- Job: a rail on the front of a sewing head, along which a small block with thread pins is slid and then clamped, to trim the thread's path.
- Two supports, each 12 mm wide, stand 126 mm apart between centres. Each has a 5.1 mm through hole and an M4 set screw.
- The block: 32 mm wide, also with a 5.1 mm hole and an M4 set screw; about 120 g.
- Thread pull on the block: up to 10 N, anywhere between the supports.
- Thread and hands touch the rail; the air is dusty and sometimes damp.
- 400 a year.

The holes call for 5 mm round bar. What is left to settle is whether that is stiff enough, how long it is and how it is finished.

With 10 N in the middle of 126 mm, taken as simply supported, the rod bends by 10 x 126³ / (48 x 210,000 x 30.7) = 0.065 mm. That does not matter to a thread. The stress is 315 / 12.3 = 26 MPa.

I make it 138 mm long, so that it ends flush with the outer faces of both supports: each set screw has the full 12 mm to press on, and nothing sticks out to catch a thread. The ends get 0.3 mm chamfers to find the holes.

Free-cutting steel bar is cheap to cut and chamfer on a lathe. Chrome keeps it from rusting and lets block and thread slide.

The model, in FreeCAD:

```python
"""Long rod."""

import FreeCAD as App
import Part
from FreeCAD import Vector

SUPPORTS = (-275, -149)
ROD_D = 5


def pin(d, length):
    body = Part.makeCylinder(d / 2, length)
    rims = [e for e in body.Edges if isinstance(e.Curve, Part.Circle)]
    return body.makeChamfer(0.3, rims)


result = pin(ROD_D, SUPPORTS[1] - SUPPORTS[0] + 12)
Part.show(result)
```
